The first gear of a battery toy's drive sits on the motor's shaft and turns a larger plastic wheel.
- Motor shaft: plain steel, 2 mm across, reaching 9.4 mm from the motor's mounting face, up to 8,000 rpm, 5 mN m at stall. The gear must not slip on it.
- Wheel: acetal, 38 teeth, module 0.5, 20° pressure angle, profile shift −0.3, axis 12.02 mm away. It is to turn 3.8 times slower than the motor.
- Along the shaft, from the motor's mounting face: the motor's nose ends at 1.7 mm, the wheel lies from 5.3 to 7.1 mm, and a wall stands at 7.6 mm, with a 3 mm hole for the shaft. The wheel and motor can each shift 0.2 mm endwise.
- Runs dry, indoors, and should be quiet.
- 50,000 a year, pressed on at the factory.

A ratio of 3.8 from 38 teeth leaves 10 teeth, few enough for the roots to be undercut. A profile shift of +0.3 thickens them and matches the wheel's −0.3, so the centre distance stays standard apart from 0.02 mm of play.

At stall the tooth force is only 5 mN m / 2.5 mm = 2 N. Moulded nylon carries that, runs dry against acetal, and is quieter than metal.

The grip on a smooth shaft needs more care, because only 1 mm of plastic lies between bore and tooth root. A heavy press fit could split it. The bore is therefore just 0.02 mm tight, with three small ribs inside that leave a 1.8 mm circle and are crushed by the shaft.

The gear is 3.7 mm long, about twice the wheel's width. The extra length lies toward the motor and adds grip.

The part in build123d (millimetres):

```python
"""Motor pinion. Its end at z = 0 lies away from the motor, 7.2 mm from the mounting face; z runs toward the motor."""

import math
from build123d import *

DRAFT = 1
CRUSH, CRUSH_R = 0.2, 0.35  # ribs in the bore grip the shaft: their interference across, and a rib's radius
SLIP = 0.06
GRIP = 0.02
MODULE = 0.5
PINION_Z = 10
SHIFT = 0.3
BACKLASH = 0.08
PINION_L = 3.7
MOTOR_SHAFT_D = 2
CUT = Mode.SUBTRACT


def polar(start, length, angle):
    return (start[0] + length * math.cos(math.radians(angle)), start[1] + length * math.sin(math.radians(angle)))


def discs(d, *places):
    with BuildSketch() as s:
        with Locations(*(places or [(0, 0)])):
            Circle(d / 2)
    return s.sketch


def socket(shape, width, *places, slip=SLIP, count=3, turn=90):
    """The section of holes of the given shape with crush ribs, for shafts of that width."""
    with BuildSketch() as s:
        add(shape(width + slip, *places))
        with Locations(*(places or [(0, 0)])):
            with PolarLocations((width - CRUSH) / 2 + CRUSH_R, count, turn):
                Circle(CRUSH_R, mode=CUT)
    return s.sketch


def draw(sketch, z0, z1, draft=DRAFT, mode=Mode.ADD, on=Plane.XY):
    """Extrudes the sketch from z0 to z1, up or down; its sides lean in by the draft on the way."""
    with BuildPart(mode=Mode.PRIVATE) as feature:
        extrude(sketch, abs(z1 - z0), dir=(0, 0, 1), taper=draft)
        if z1 < z0:
            mirror(about=Plane.XY, mode=Mode.REPLACE)
    add(feature.part.moved(Location(on) * Pos(0, 0, z0)), mode=mode)


def teeth(count, shift, turn=0):
    """Involute spur teeth of 20 degrees, one of them on the x axis before the turn."""
    pitch_r, pressure = MODULE * count / 2, math.radians(20)
    base_r, root_r, tip_r = pitch_r * math.cos(pressure), pitch_r + MODULE * (shift - 1.25), pitch_r + MODULE * min(shift + 1, 1.2)
    involute = lambda a: math.tan(a) - a
    thick = MODULE * (math.pi / 2 + 2 * shift * math.tan(pressure)) - BACKLASH / 2
    half = lambda r: math.degrees(thick / 2 / pitch_r + involute(pressure) - involute(math.acos(min(base_r / r, 1))))
    start_r = max(base_r, root_r)
    flank = [start_r, (start_r + tip_r) / 2, tip_r]
    edges = []
    for k in range(count):
        at = lambda r, way, k=k: polar((0, 0), r, turn + 360 * k / count + way * half(r))
        rise, fall = [at(r, -1) for r in flank], [at(r, 1) for r in reversed(flank)]
        edges += [Edge.make_three_point_arc(*rise), Edge.make_line(rise[-1], fall[0]), Edge.make_three_point_arc(*fall), Edge.make_line(at(root_r, 1), at(root_r, -1, k + 1))]
        if start_r > root_r:
            edges += [Edge.make_line(at(root_r, -1), rise[0]), Edge.make_line(fall[-1], at(root_r, 1))]
    with BuildSketch() as s:
        add(Face(Wire(edges)))
    return s.sketch


with BuildPart() as p:
    draw(teeth(PINION_Z, SHIFT), 0, PINION_L, 0)
    draw(socket(discs, MOTOR_SHAFT_D, slip=-GRIP), 0, PINION_L, 0, CUT)

result = p.part
```
